The left foot of our toy robot needs an outer core half that carries the wheel drive; 100,000 a year. Sizes are outwards from the foot's mid-plane, and rearwards and upwards from the ankle axis.

- Wheel axles, 2.5 mm: at (8, -37) and (-48, -37), ending 31 mm out. The rear one is driven; its gear ends 25.6 mm out. The wheels' hubs end 8 mm out.
- Gear pins, 1.5 mm, ending 25.7 mm out: at (-0.2, -31.5), (-9.7, -31.5) and (-18.6, -34.7). Their gears end 22.6, 18.4 and 15.8 mm out.
- A cover plate ends 10.4 mm out and holds the pins' inner ends. It needs fixing near (-8, -19) and (-28.4, -37.4).
- The shin has a 12 mm stub on the ankle axis and a stop lug, 9.8 to 12.5 mm in radius, 70° long, centred straight above it. Travel is -8 to 20°, toe down being positive. The stub reaches in to 22.3 mm out and the lug to 26.7 mm. The shin's face is 29.3 mm out, with a seat at 30.5 mm for a 2 mm O-ring round the stub, to be squeezed to 1.5 mm. The motor's leads come in at the mid-plane, 14 mm above the axis.

A separate shoe closes toe, heel and floor; its two 2.9 mm pegs point inwards at (-58, -34.5) and (-38, -33). The rest shows and should look metallic. Loads: 11 N of weight, and on the last gear's teeth 9 N from the motor or about 20 N when a shove makes the tyre skid. The moulds have no slides.

Gear centres come out best when one piece holds them all, so this half is shell and gear case at once. Every pin and axle points outwards, which is also the mould's pull, so all bores are plain cores. I choose ABS, sprayed silver with the bearings masked.

The three gear pins sit in 1.52 mm bores. Each has a 3.6 mm boss that ends 0.15 mm from its gear and so sets the end play. The axles run in 2.62 mm bores in bosses of their own. Two more bosses, level with the plate's outer face, take its screws.

At the ankle a round hub ends 29 mm out, with a 12.3 mm bore and an arc slot in its face. The slot is 28.6° longer than the lug, for 28° of travel.

I leave toe, heel and floor open, since the shoe closes them. Two further bosses receive the screws from the inner half.

Most bosses are solid from the ends of their bores to the 1.6 mm skin, 4 to 6 mm thick, and would draw sink marks into a plain silver face. So the outside has a dimple over each gear pin, the rear axle and the rear screw from the inner half, 0.4 to 0.5 mm deep and some 2 mm wider than the boss, to hide them. Over the plate's upper screw a dimple would break into the recess round the ankle. The plate's screw bores therefore run on to 26.5 mm out, 2 mm short of that recess, which leaves the upper boss walls of 1.6 mm at most; any faint mark lies in the recess. The shoe covers the other bosses.

The model, in CadQuery:

```python
"""Left foot outer."""

import math
import cadquery as cq

DRAFT = 0.02
PIN_DRAFT, LEAST_DRAFT = 0.011, 0.009
FLANK = 0.06
END_DRAFT = 0.025
FAR = 66
SUNK = 2
SECTIONS = 20
BOSS_D = 4.4
SPIGOT = 1.2
PILOT_D = 1.75
LONGEST_PILOT, PILOT_MOUTH = 18, 1.85
ANKLE_HEIGHT = 51
ANKLE_RANGE = (-8, 20)
FOOT_FAST, FOOT_SLOW = (0.5, 10, 28), (0.6, 9, 24)  # module, pinion, wheel
GEAR_PIN_D = 1.5
WHEEL_W = 2.2
PINION_W = 2.8


def polar(radius, angle, centre=(0, 0)):
    return centre[0] + radius * math.cos(math.radians(angle)), centre[1] + radius * math.sin(math.radians(angle))


def pad(rect, h0, h1, draft=DRAFT):
    """A drafted extrusion of a rectangle (y0, y1, z0, z1, corner radius) that narrows along the pull, +x."""
    y0, y1, z0, z1, r = rect
    levels = []
    for h in (h0, h1):
        grow = -draft * (h - h0)
        sketch = cq.Sketch().rect(y1 - y0 + 2 * grow, z1 - z0 + 2 * grow)
        if r:
            sketch = sketch.vertices().fillet(r + grow).reset()
        levels.append(sketch.moved(cq.Location((0, 0, h))))
    return cq.Workplane("YZ", origin=(0, (y0 + y1) / 2, (z0 + z1) / 2)).placeSketch(*levels).loft(ruled=True)


def pocket(rect, h0, h1=FAR):
    """A drafted extrusion that widens along the pull: a recess in the outside."""
    return pad(rect, h0, h1, -DRAFT)


def turned(at, *profile):
    """A solid of revolution about the pull through (radius, h)."""
    plane = cq.Plane(origin=(0, *at), xDir=(0, 0.6, 0.8), normal=(0, 0.8, -0.6))
    spots = [(0, profile[0][1]), *profile, (0, profile[-1][1])]
    return cq.Workplane(plane).polyline(spots).close().revolve(360, (0, 0, 0), (0, 1, 0))


def taper(d):
    return PIN_DRAFT if d < 12 else END_DRAFT


def pin(at, d, h0, h1):
    """A round pad, d across at its tip h1."""
    return turned(at, (d / 2 + taper(d) * (h1 - h0), h0), (d / 2, h1))


def boss(at, d, h0, h1=FAR):
    """A round pocket or boss, d across at h0."""
    return turned(at, (d / 2, h0), (d / 2 + taper(d) * (h1 - h0), h1))


def stop_slot(lug, limits, h0, h1):
    """The slot about the origin in which a lug (radii, middle, half) runs through a joint's range."""
    (r0, r1), middle, half = lug
    r0, r1 = r0 - 0.35, r1 + 0.35
    middle, half = middle - sum(limits) / 2, half + (limits[1] - limits[0]) / 2 + 0.3
    ring = turned((0, 0), (r1, h0), (r1 - PIN_DRAFT * (h1 - h0), h1)).cut(
        turned((0, 0), (r0 - PIN_DRAFT, h0 - 1), (r0 + PIN_DRAFT * (h1 + 1 - h0), h1 + 1))
    )
    wires = []
    for h in (h0 - 0.5, h1 + 0.5):
        apex = polar(PIN_DRAFT * (h - h0) / math.sin(math.radians(half)), middle)
        corners = [apex, *(polar(3 * r1, middle + k * half, apex) for k in (-1, 0, 1))]
        wires.append(cq.Wire.makePolygon([cq.Vector(h, y, z) for y, z in corners], close=True))
    return ring.intersect(cq.Workplane(obj=cq.Solid.makeLoft(wires, True)))


def running_total(steps):
    """The sums of the steps so far, from 0."""
    totals = [0]
    for step in steps:
        totals.append(totals[-1] + step)
    return totals


def count_up_to(keys, key):
    """How many of the keys are not above this one."""
    return sum(k <= key for k in keys)


def fair(rows, count=160):
    """Many rows on curves that pass through the given ones and never overshoot them."""
    steps = [math.dist(a[:4], b[:4]) for a, b in zip(rows, rows[1:])]
    rates = [[(q - p) / s for p, q in zip(a, b)] for a, b, s in zip(rows, rows[1:], steps)]
    slopes = [rates[0], *([2 * p * q / (p + q) if p * q > 0 else 0 for p, q in zip(a, b)] for a, b in zip(rates, rates[1:])), rates[-1]]
    starts, out = running_total(steps), []
    for i in range(count):
        run = starts[-1] * i / (count - 1)
        k = min(count_up_to(starts, run), len(steps)) - 1
        t, s = (run - starts[k]) / steps[k], steps[k]
        out.append([
            (1 + 2 * t) * (1 - t) ** 2 * a + t * (1 - t) ** 2 * s * p + t * t * (3 - 2 * t) * b + t * t * (t - 1) * s * q
            for a, b, p, q in zip(rows[k], rows[k + 1], slopes[k], slopes[k + 1])
        ])
    return out


def row_at(rows, keys, key):
    k = min(max(count_up_to(keys, key), 1), len(keys) - 1)
    t = min(max((key - keys[k - 1]) / (keys[k] - keys[k - 1]), 0), 1)
    return [a + (b - a) * t for a, b in zip(rows[k - 1], rows[k])]


def inset_rows(rows, inset):
    """The rows of the surface that lies inset inside these."""
    keys = [r[0] for r in rows]
    first, last = keys[0] + inset, keys[-1] - inset
    out = []
    for key in keys:
        v = first + (last - first) * (key - keys[0]) / (keys[-1] - keys[0])
        near = [(row_at(rows, keys, v + inset * math.sin(t)), inset * math.cos(t)) for t in (k * math.pi / 24 for k in range(-12, 13))]
        u0 = max(r[1] + d for r, d in near)
        u1 = min(r[2] - d for r, d in near)
        h = min(r[3] - d for r, d in near)
        own = row_at(rows, keys, v)
        shrink = [(u1 - u0) / (own[2] - own[1]), h / own[3]] * 2
        out.append([v, u0, u1, h, *(c * min(s, 1 - 0.35 * inset / max(c, 2)) for c, s in zip(own[4:], shrink))])
    return out


def bspline(poles):
    """The uniform cubic B-spline with these poles, drawn through its points at the knots."""
    p = poles
    points = [
        p[0],
        p[1] * (1 / 4) + p[2] * (7 / 12) + p[3] * (1 / 6),
        *((a + b * 4 + c) * (1 / 6) for a, b, c in zip(p[2:], p[3:], p[4:-2])),
        p[-2] * (1 / 4) + p[-3] * (7 / 12) + p[-4] * (1 / 6),
        p[-1],
    ]
    tangents = [(p[1] - p[0]) * 3, (p[-1] - p[-2]) * 3]
    return cq.Edge.makeSpline(points, tangents=tangents, parameters=[float(k) for k in range(len(points))], scale=False)


def body(rows, inset, sunk=SUNK):
    """Half a sculpted body, lofted along y. A row is (y, z0, z1, height, then the width and height of the bevel at z0 and at z1).
    SOFT blends the bevels; CROWN lifts the middle."""
    rows = fair(sorted(rows))
    middle, length = (rows[0][0] + rows[-1][0]) / 2, (rows[-1][0] - rows[0][0]) / 2
    rows = inset_rows(rows, inset)
    run = running_total(math.hypot(b[0] - a[0], max(abs(q - p) for p, q in zip(a[1:4], b[1:4]))) for a, b in zip(rows, rows[1:]))
    sections = []
    for k in range(SECTIONS):
        v, u0, u1, h, a0, b0, a1, b1 = row_at(rows, run, run[-1] * k / (SECTIONS - 1))
        drop = CROWN * (u1 - u0 - a0 - a1)
        corners = [
            cq.Vector(*c)
            for c in (
                (u0 - FLANK * sunk, -sunk),
                (u0 + FLANK * (h - b0), h - b0),
                (u0 + a0, h - drop),
                (u1 - a1, h - drop),
                (u1 - FLANK * (h - b1), h - b1),
                (u1 + FLANK * sunk, -sunk),
            )
        ]
        poles = [corners[0]]
        for i in range(1, 5):
            before, after = (corners[i] + (corners[j] - corners[i]) * (SOFT / 2) for j in (i - 1, i + 1))
            poles += [before + cq.Vector(0, drop * SOFT * (i == 3)), corners[i], after + cq.Vector(0, drop * SOFT * (i == 2))]
            if i == 2:
                poles.append(cq.Vector((u0 + a0 + u1 - a1) / 2, h))
        poles.append(corners[-1])
        spots = [cq.Vector(p.y, v - END_DRAFT * p.y * (v - middle) / length, p.x) for p in poles]
        sections.append(cq.Wire.assembleEdges([bspline(spots), cq.Edge.makeLine(spots[-1], spots[0])]))
    return cq.Workplane(obj=cq.Solid.makeLoft(sections))


def cored_pilot(at, floor, h=-SPIGOT):
    """A tapered pilot that runs from the boss's tip to the given floor."""
    return turned(at, (PILOT_MOUTH / 2, h - 0.3), (PILOT_MOUTH / 2 - LEAST_DRAFT * (floor - h), floor))


def spigot(at):
    return boss(at, BOSS_D, -SPIGOT, 0).cut(turned(at, (PILOT_D / 2 + 0.4, -SPIGOT - 0.1), (PILOT_D / 2 + 0.12, 0.1)))


def centres(mesh):
    module, pinion, wheel = mesh
    return module * (pinion + wheel) / 2


ANKLE_CAP_D = 38
ANKLE_CHEEK = 29.3
ANKLE_AXLE_D = 12
ANKLE_LUG = ((9.8, 12.5), 90, 35)
SOLE_Z = 3 - ANKLE_HEIGHT
SOFT, CROWN = 0.45, 0.02
FOOT = [
    (-87, -45, -32, 15, 2, 2, 4, 5),
    (-84, SOLE_Z, -24, 26, 3, 2, 10, 10),
    (-77, SOLE_Z, -15.5, 35, 4, 2.5, 17, 14),
    (-65, SOLE_Z, -8.5, 42, 4, 2.5, 25, 18),
    (-45, SOLE_Z, -3.8, 45, 4, 2, 31, 19),
    (-20, SOLE_Z, -1, 44, 3, 1.5, 35, 16),
    (5, SOLE_Z, -1, 41.5, 3, 1.5, 36, 13),
    (21, SOLE_Z, -2.5, 38, 3, 1.5, 34, 12),
    (28, SOLE_Z, -9, 34.5, 3, 1.5, 28, 9),
    (33, SOLE_Z, -29, 29, 3, 1.5, 11, 5),
    (35, -47, -40, 22, 2, 1.5, 3, 2),
]
CORE_SKIN = 2
CORE_ROOM = 3.6
CORE_SILL = 25
FOOT_ROOM = [(*row[:4], row[4] + 2, *row[5:]) for row in FOOT]
CORE_ENDS = [(-100, -70, -55, 10, 0), (21, 50, -56, -36.5, 2), (-80, 30, -58, -41, 0)]  # the toe, heel and floor that the shoe closes
SHOE_PEGS = [(-58, -34.5), (-38, -33)]
CORE_SCREWS = [(-66, -28), (20.5, -19)]
HEEL_VENTS = [(8, 12, -31.5, -27, 1.8), (15.5, 19, -35, -26, 1.6)]
WHEEL_D = 28
TYRE_W = 14
AXLE_ROD_D = 2.5
AXLE_ROD_HALF = 31
DRIVE_AXLE, IDLE_AXLE = (8, WHEEL_D / 2 - ANKLE_HEIGHT), (-48, WHEEL_D / 2 - ANKLE_HEIGHT)
TRAIN_ANGLES, TRAIN_MESHES = (146, 180, 200, 110), (FOOT_SLOW, FOOT_FAST, FOOT_FAST, FOOT_FAST)
AXLE_PINION_W = 4.4
AXLE_HUB = 7
TRAIN = [DRIVE_AXLE]
for mesh, angle in zip(TRAIN_MESHES, TRAIN_ANGLES):
    TRAIN.append(polar(centres(mesh), angle, TRAIN[-1]))
PLATE_X, PLATE_T = 8.6, 1.8
TRAIN_X = [PLATE_X + PLATE_T + 0.4 + 2.6 * k for k in (3, 2, 1, 0)]
PLATE_SCREWS = [(-8, -19), (-28.4, -37.4)]
PLATE_FLOOR = 26.5  # close under the ankle's recess, so that the upper screw's boss isn't solid there
DIMPLES = [*((at, 6) for at in TRAIN[1:4]), (DRIVE_AXLE, 8), (CORE_SCREWS[1], 7)]  # they hide the sink marks of the solid bosses that show

r, hub = ANKLE_CAP_D / 2, ANKLE_CHEEK - 0.3

# the outside
outside = (
    body(FOOT, CORE_SKIN)
    .cut(turned((0, 0), (r + 1, hub - 0.5), (r + 5, hub + 8)), clean=False)
    .union(turned((0, 0), (15.5, -1.5), (15, hub - 1), (14, hub)), clean=False)
    .cut(cq.Workplane("YZ").rect(1000, 1000).extrude(-100), clean=False)
)
recess_floor = body(FOOT, CORE_SKIN + 0.5, sunk=1)
for vent in HEEL_VENTS:
    outside = outside.cut(pocket(vent, 20).cut(recess_floor), clean=False)
for at, d in DIMPLES:
    outside = outside.cut(boss(at, d, 25).cut(recess_floor), clean=False)

# the room inside
room = (
    body(FOOT_ROOM, CORE_ROOM, SUNK - 1)
    .cut(turned((0, 0), (r + 2, hub - 2.2), (r + 7, hub + 8)), clean=False)
    .union(pin((0, 0), 26.6, -0.8, hub - 1.8), clean=False)
)
for at in CORE_SCREWS:
    room = room.cut(boss(at, BOSS_D, -SPIGOT), clean=False)
for at in CORE_SCREWS:
    room = room.union(cored_pilot(at, LONGEST_PILOT), clean=False)

# bosses that stand in the room
room = (
    room.cut(boss((0, 0), ANKLE_AXLE_D + 3.6, hub - 6), clean=False)
    .cut(boss(IDLE_AXLE, AXLE_ROD_D + 3.2, TYRE_W / 2 + 1.3), clean=False)
    .cut(boss(DRIVE_AXLE, AXLE_ROD_D + 3.2, TRAIN_X[0] + AXLE_HUB + 0.2), clean=False)
)
for at, x, width in zip(TRAIN[1:4], TRAIN_X[1:], (AXLE_PINION_W, PINION_W, PINION_W)):
    room = room.cut(boss(at, 3.6, x + WHEEL_W + width + 0.15), clean=False)
for at in PLATE_SCREWS:
    room = room.cut(boss(at, BOSS_D, PLATE_X + PLATE_T), clean=False)

# holes for the gear pins, screws, ankle and axles
for at in TRAIN[1:4]:
    room = room.union(pin(at, GEAR_PIN_D + 0.02, 12, PLATE_X + 17.2), clean=False)
for at in PLATE_SCREWS:
    room = room.union(cored_pilot(at, PLATE_FLOOR, PLATE_X + PLATE_T), clean=False)
room = room.union(stop_slot(ANKLE_LUG, ANKLE_RANGE, hub - 2.3, hub + 0.5), clean=False)
room = room.union(pin((0, 0), ANKLE_AXLE_D + 0.3, 18, hub + 1), clean=False)
for at in (DRIVE_AXLE, IDLE_AXLE):
    room = room.union(pin(at, AXLE_ROD_D + 0.12, 5, AXLE_ROD_HALF + 0.3), clean=False)

# openings that the shoe closes, and the holes for its pegs
for corners, top in zip(CORE_ENDS, (FAR - 5, FAR - 5, CORE_SILL)):
    room = room.union(pad(corners, -0.2 - top / 200, top), clean=False)
room = room.union(pad((-4, 4, 10, 18, 0), -0.3, 3), clean=False)
for at in SHOE_PEGS:
    room = room.union(pin(at, 3.1, 34, 45), clean=False)

piece = outside.cut(room, clean=False)
for at in CORE_SCREWS:
    piece = piece.union(spigot(at), clean=False)

result = piece
```
